In each of a rover's six wheel hubs, a gear motor must be held on the axis of a strain wave reducer inside a hollow axle, and must come out from the inboard end together with the reducer's wave generator; six are needed a year. Taking the motor's face as zero and outboard as positive, the axle has a 63 mm bore that begins at a shoulder at -4 mm, with six M3 threads on a 70 mm circle, and a 77 mm bore inboard of it. The motor is 36 mm across, with a 22 mm boss and four M3 threads on 28 mm, and gives up to 2.15 N m; the generator's 25 mm hub starts at +5.5 mm and turns with the motor's shaft.

The wave generator runs true only if the motor is centred on the axle, so this is a turned piece with both registers, the 63 mm spigot and the 22 mm motor bore, cut in one chucking. 6061-T6 is ample for 2.15 N m.

The motor bolts to a 5 mm web. The generator's hub turns 0.5 mm in front of it and overlaps the motor screws' heads, so these are countersunk; a raised head would touch.

The flange is 4 mm thick and 76.5 mm across. It passes down the axle's 77 mm bore and lands on the shoulder. Its six screws have their heads inboard, where a long key reaches them past the motor. The recess round the motor is 50 mm wide, which leaves 7 mm all round the gearbox.

CAD program (CadQuery, mm):

```python
"""Hub motor plate. z = 0 is the motor's face. It brings the wave generator in last, from inboard."""

import cadquery as cq

CLEAR = {3: 3.4, 4: 4.5, 5: 5.5, 6: 6.6, 8: 9}  # ISO 273
LEAD = 0.5
GEARBOX_D = 36
MOTOR_BOSS = 22
MOTOR_PCD = 28
WEB_T = 5
AXLE_BORE = 77
AXLE_THROAT = 63
CARRIER_SEAT, CARRIER_T, CARRIER_PCD, CARRIER_SCREWS = -4, 4, 70, 6  # the hub motor plate's flange, from the motor's face


def turned(*corners):
    """A turned piece from the corners (diameter, z) of its half section."""
    return cq.Workplane("XZ").polyline([(d / 2, z) for d, z in corners]).close().revolve(360, (0, 0), (0, 1))


flange, back, room = AXLE_BORE - 0.5, CARRIER_SEAT - CARRIER_T, GEARBOX_D + 14
plate = turned(
    (MOTOR_BOSS, 0),
    (room, 0),
    (room, back),
    (flange, back),
    (flange, CARRIER_SEAT),
    (AXLE_THROAT - 0.02, CARRIER_SEAT),
    (AXLE_THROAT - 0.02, WEB_T),
    (MOTOR_BOSS, WEB_T),
)
plate = plate.faces("<Z").edges("%CIRCLE").chamfer(LEAD)
plate = plate.faces(">Z").edges(cq.selectors.RadiusNthSelector(-1)).chamfer(LEAD)
plate = plate.edges(cq.selectors.RadiusNthSelector(0)).edges("<Z").chamfer(LEAD)

plate = (
    plate.copyWorkplane(cq.Workplane("XY", origin=(0, 0, WEB_T)))
    .polarArray(MOTOR_PCD / 2, 45, 360, 4)
    .cskHole(CLEAR[3], 2.24 * 3, 90)  # ISO 10642
    .copyWorkplane(cq.Workplane("XY", origin=(0, 0, CARRIER_SEAT)))
    .polarArray(CARRIER_PCD / 2, 0, 360, CARRIER_SCREWS)
    .hole(CLEAR[3], CARRIER_T)
)

result = plate
```
